Each end of a six-cell battery string needs a point where a thick lead can be soldered without heating the cell. The battery sits in a powered walking shoe.

- One side is spot welded to the pole of an 18650 cell. At one end of the string this is the can's flat minus end. At the other it is the plus button, 6.6 mm across, which stands 1.2 mm above the can's rim. The rim is minus, and a fishpaper washer covers it, 0.3 mm thick with a 10 mm bore.
- The plastic cap over the pole has a round window of 12 mm, centred on it. The cap's outer face is 1.5 mm above the pole.
- The lead, 2.4 mm across its insulation, is soldered outside the cap.
- Current: 18.5 A at full power, 25 A at most.
- Footfall vibration, some damp. 12,000 pieces a year.

Soldering away from the cell means a foot on the pole and a leg that stands out through the window. One strip, blanked and bent once, gives both.

Steel strip bought nickel plated, 0.3 mm thick, spot welds easily because its resistance is high, and the plating takes solder. That resistance costs little over so short a path. With 8 × 0.3 = 2.4 mm² and about 9 mm of length it is near 0.5 milliohm, or 0.3 W at 25 A.

The round window sets the outline. With a width of 8 mm and the leg 3.7 mm from the centre, the leg's corners lie about 5.6 mm out, inside the 6 mm radius. The foot reaches 4 mm to the other side, which leaves room for the weld spots. On the plus button they must lie within 3.3 mm of the centre. The foot overhangs the button, and its corners hang 0.9 mm above the washer, which keeps them from shorting the cell if they are bent down. So the washer goes on before the foot is welded. The leg is 5.8 mm high, so 4.3 mm stands clear of the cap for the solder joint.

The model, in build123d:

```python
"""Cell terminal. Its foot is welded to the pole at y = 0, and the lead is soldered to its leg, which stands out through the carrier."""

import math
from build123d import *

LINK_T = 0.3
TERMINAL_W = 8
TERMINAL_LEG = (3.7, 5.8)


def polar(centre, radius, angle):
    return centre[0] + radius * math.cos(math.radians(angle)), centre[1] + radius * math.sin(math.radians(angle))


def heading(a, b):
    return math.degrees(math.atan2(b[1] - a[1], b[0] - a[0]))


def polygon(corners):
    """A polygon of (x, y) or (x, y, corner radius)."""
    clockwise = sum(a[0] * b[1] - b[0] * a[1] for a, b in zip(corners, [*corners[1:], corners[0]])) < 0
    with BuildSketch() as sketch:
        Polygon(*[c[:2] for c in corners][::-1 if clockwise else 1], align=None)
        for c in corners:
            if len(c) > 2:
                fillet(sketch.vertices().sort_by_distance((*c[:2], 0))[0], c[2])
    return sketch.sketch


def turn_at(points, k):
    return (heading(points[k], points[k + 1]) - heading(points[k - 1], points[k]) + 180) % 360 - 180


def lifted(points, by):
    """The same line moved to its left; the bends keep their centres."""
    out = [polar(points[0], by, heading(points[0], points[1]) + 90)]
    for k in range(1, len(points) - 1):
        turn = turn_at(points, k)
        corner = polar(points[k], by / math.cos(math.radians(turn / 2)), heading(points[k - 1], points[k]) + turn / 2 + 90)
        out.append((*corner, points[k][2] - math.copysign(1, turn) * by))
    return out + [polar(points[-1], by, heading(points[-2], points[-1]) + 90)]


def terminal_line():
    leg, height = TERMINAL_LEG
    return [(-4, LINK_T / 2), (leg, LINK_T / 2, 1.5 * LINK_T), (leg, height)]


points = terminal_line()
thickness = LINK_T
width = TERMINAL_W

with BuildPart() as strip:
    extrude(polygon(lifted(points, thickness / 2) + lifted(points, -thickness / 2)[::-1]), width / 2, both=True)

result = strip.part
```
